Please design the front panel through which a user sets the vacuum on a laboratory unit. It is bonded to the flat floor of a recess 2.5 mm deep and 80 mm wide. From the datum, the panel's centre, the floor is free down to a switch bezel at y -46.5 and up to the housing's edge at y 46.

Behind it lie:
- eight light posts on y -6.5, at a pitch of 7.3 mm centred on x 0, growing from 2.5 to 4.6 mm in diameter in steps of 0.3 mm; they must shine through and end flush;
- two capacitive pads at x ±22.5, y -17, for minus and plus, sensed through a 3 mm plastic wall;
- four 3.5 mm holes at x ±29, y 14.5 and -27.5, which must be hidden.

Gloved fingers touch it, and it is wiped with ethanol and bleach. 2,000 a year.

The pads already sense through 3 mm of housing, so the panel must add little and contain no metal. A 1 mm sheet of black PET does that, stands up to the wiping and lies 1.5 mm below the recess's rim.

It measures 71 x 85 mm with 3 mm corners. That covers the four holes with more than 4 mm to spare at the sides and leaves 4 mm to the switch bezel.

The outline and the eight lamp holes are laser cut in one pass, with no tool to pay for. Each hole is 0.4 mm wider than its post, so 2.9 to 5.0 mm, which lets all eight enter together.

The same laser engraves the two key frames, 11 mm square, with their minus and plus signs. The lines are 0.2 mm wide and 0.3 mm deep, so wiping cannot rub them off as it would print.

The model, in build123d:

```python
"""Touch panel."""

from build123d import *

PANEL, PANEL_T, PANEL_V = (71, 85), 1, 98.5
LAMP_V, LAMP_PITCH = 92, 7.3
LAMPS = [((k - 3.5) * LAMP_PITCH, 2.5 + 0.3 * k) for k in range(8)]
KEY_X, KEY_V, KEY = 22.5, 81.5, 11


def rounded(*corners):
    """A face through corners (x, y) or (x, y, radius)."""
    face = Face(Wire.make_polygon([c[:2] for c in corners]))
    for x, y, radius in (c for c in corners if len(c) > 2):
        face = face.fillet_2d(radius, [face.vertices().sort_by_distance((x, y, 0))[0]])
    return face if face.normal_at().Z > 0 else -face


def both_sides(*right):
    return rounded(*right, *[(-c[0], *c[1:]) for c in reversed(right)])


def key_lines():
    """Centre lines of the two key frames and of their minus and plus signs."""
    y = KEY_V - PANEL_V
    frames = [Pos(x, y) * both_sides((KEY / 2, -KEY / 2, 2), (KEY / 2, KEY / 2, 2)).outer_wire() for x in (-KEY_X, KEY_X)]
    return frames, [Edge.make_line((x - dx, y - dy), (x + dx, y + dy)) for x, dx, dy in ((-KEY_X, 2, 0), (KEY_X, 2, 0), (KEY_X, 0, 2))]


frames, signs = key_lines()
with BuildPart() as panel:
    with BuildSketch():
        RectangleRounded(*PANEL, 3)
        for x, d in LAMPS:
            with Locations((x, LAMP_V - PANEL_V)):
                Circle(d / 2 + 0.2, mode=Mode.SUBTRACT)
    extrude(amount=PANEL_T)
    with BuildSketch(Plane.XY.offset(PANEL_T)):
        for frame in frames:
            add(Face(frame.offset_2d(0.1), [frame.offset_2d(-0.1)]))
        trace(signs, 0.2)
    extrude(amount=-0.3, mode=Mode.SUBTRACT)

result = panel.part
```
